- End plate of the frame that raises a treadmill's front. It joins the frame's cross tube to a pivot on the upright.
- Datum: the pivot axis. The plate stands upright, fore and aft.
- The pivot is a plastic bush, 14 mm outside with a 5 mm shank, pressed into the plate.
- The cross tube, 40 x 40 mm, butts against the plate's inner face. Its centre is 56 mm behind and 92 mm below the pivot.
- The frame swings 36°, the tube moving forward under the pivot. A fixed tie lies there: rear face 31 mm ahead, top 119 mm below, 8 mm corner radius. Keep 5 mm clear.
- Up to 2,200 N at the pivot, mostly horizontal.
- The plate, bush flange and washers share the 10 mm shoulder of the pivot screw; there is no room for a longer one between deck and upright.
- 60,000 a year.

With so little width between deck and upright, this has to be one flat plate. I take 4.76 mm mild steel, which gives the bush's 5 mm shank nearly its full length of seat and welds easily to the tube.

The outline is a dog-leg from the pivot down and back to the tube. At 44 mm below the pivot it is about 73 mm wide: 2,200 x 44 = 97 N·m over 4,230 mm³ is 23 MPa. Behind and ahead of the tube it leaves 4 to 5 mm for the weld.

The lower edge is set by the swing. It stops 110 mm below the pivot, just short of the tube's underside, and passes the tie with 7.5 mm at 36 degrees. The front lower corner is rounded to 14 mm.

The plate is blanked in a die. The 14 mm hole is drilled undersize afterwards and reamed to H7, 14.000 to 14.018 mm, since a punched one tears, one that is only drilled comes out too wide, and either would hold the bush poorly.

CAD program (CadQuery, mm):

```python
"""Lift plate, drawn lying flat: the pivot axis is the z axis, x points forward and y up."""

import cadquery as cq

PLATE = 4.76
LIFT_BUSH = (12.1, 14, 20)
LIFT_PLATE = PLATE, [(-81, -110, 4), (-32, -110, 14), (22, -70, 20), (22, 22, 20), (-16, 22, 20), (-51, -44, 12), (-81, -50, 4)], [(0, 0, LIFT_BUSH[1])]


def stamping(thickness, corners, holes):
    part = cq.Workplane("XY").polyline([c[:2] for c in corners]).close().extrude(thickness)
    for u, v, radius in corners:
        corner = cq.selectors.NearestToPointSelector((u, v, thickness / 2))
        part = part.edges("|Z").edges(corner).fillet(radius)
    for x, y, d in holes:
        part = part.faces(">Z").workplane(origin=(x, y, 0)).hole(d)
    return part


result = stamping(*LIFT_PLATE)
```
